Two battery packs ride side by side on this support inside a drone, and a light antenna bridge stands on it too. Datum: the aircraft's axis, y towards the tail.

- It rests on four M4 posts at (±73.5, ±73.5). The packs lie over these points, on 1 mm pads, so no screw head may stand proud.
- Packs: 76 × 190 × 65 mm and 1.93 kg each, centred at x = ±58, long side along y.
- Straps 20 mm wide go round each pack and the support at y = ±48, and must not creep.
- M4 end stops for the packs at (±58, ±100).
- M4 masts for the bridge at (±12, -73.5) and (±12, 104).
- Landing at 3 g. The rotors and blades shake at 30 to 90 Hz, and nothing may resonate there.
- Electronics below need air and access; 200 a year.

The loads come down at four posts, so the support can be an open frame. I laser-cut it from 4.76 mm 6061 plate and countersink the post holes afterwards.

A 20 mm beam joins each pair of posts and bears the packs right over them. Two rails, 7 mm wide, run under each pack from beam to beam. Notches 2 mm deep and 22 mm long in their outer edges keep the straps in place, flush with the pack's sides. Short ears carry the end stops, and a wider foot the rear masts.

The thickness serves two needs. A countersink for an M4 head is 2.25 mm deep, so a 2.28 mm plate would be left with a knife edge under it; here 2.5 mm of plain hole remains. The thick plate also keeps the frame stiff. I estimate its first resonance with the packs at about 140 Hz, above the 90 Hz limit, but that is still to be tested.

The model, in build123d:

```python
"""Tray."""

import math
from functools import cache
from build123d import *

CUT = Mode.SUBTRACT
CLEAR = {3: 3.4, 4: 4.5}
SINK_D = 9
DECK_POST_R = 104
TRAY_T = 4.76
POST_AT = DECK_POST_R / math.sqrt(2)
PLATE_R = 3.5
PACK_X = 58
PACK_SIZE = (76, 190, 65)
STRAP_Y = 48
STRAP_W = 20
PACK_STOPS = [(x, y) for x in (-PACK_X, PACK_X) for y in (-100, 100)]
TRAY_BEAM = 20
TRAY_RAIL = 7
TRAY_EAR = 14
STRAP_NOTCH = 2
MAST_X = 12
MAST_PLACES = [(x, y) for y in (-POST_AT, 104) for x in (-MAST_X, MAST_X)]  # in pairs, so that the bridge doesn't sway


def countersunk(length):
    """The hole for an ISO 10642 M4 screw, down from z = 0."""
    return lathe([(0, 0), (SINK_D / 2, 0), (CLEAR[4] / 2, (CLEAR[4] - SINK_D) / 2), (CLEAR[4] / 2, -length), (0, -length)])


def both(half):
    return -half, half


def on_circle(d, count=4, first=45):
    return [(d / 2 * math.cos(a), d / 2 * math.sin(a)) for a in (math.radians(first + 360 * k / count) for k in range(count))]


def lathe(points):
    """The solid of revolution about z of an outline of (radius, z)."""
    with BuildPart() as part:
        with BuildSketch(Plane.XZ):
            with BuildLine():
                Polyline(*points, close=True)
            make_face()
        revolve(axis=Axis.Z)
    return part.part


@cache
def make_tray():
    """A frame: a beam over each pair of posts, two rails under each pack with notches for its straps, ears for the packs' stops and a foot for the rear masts."""
    edges = [PACK_X + side * PACK_SIZE[0] / 2 for side in both(1)]
    with BuildPart() as part:
        with BuildSketch() as plan:
            with GridLocations(0, 2 * POST_AT, 1, 2):
                Rectangle(2 * (edges[1] + STRAP_NOTCH), TRAY_BEAM)
            with Locations((-PACK_X, 0), (PACK_X, 0)), GridLocations(PACK_SIZE[0] + 2 * STRAP_NOTCH - TRAY_RAIL, 0, 2, 1):
                Rectangle(TRAY_RAIL, 2 * POST_AT)
            for (x, y), width in (*((stop, TRAY_EAR) for stop in PACK_STOPS), ((0, MAST_PLACES[-1][1]), 2 * MAST_X + TRAY_EAR)):
                with Locations((x, (y + math.copysign(POST_AT, y)) / 2)):
                    Rectangle(width, abs(y) - POST_AT + TRAY_EAR)
            fillet(plan.vertices(), PLATE_R)
            with Locations((-PACK_X, 0), (PACK_X, 0)), GridLocations(PACK_SIZE[0] + 2 * STRAP_NOTCH, 2 * STRAP_Y, 2, 2):
                RectangleRounded(2 * STRAP_NOTCH, STRAP_W + 2, 1, mode=CUT)
            with Locations(*MAST_PLACES, *PACK_STOPS):
                Circle(CLEAR[4] / 2, mode=CUT)
        extrude(amount=TRAY_T)
        with Locations(*((x, y, TRAY_T) for x, y in on_circle(2 * DECK_POST_R))):
            add(countersunk(TRAY_T), mode=CUT)
    return part.part


result = make_tray()
```
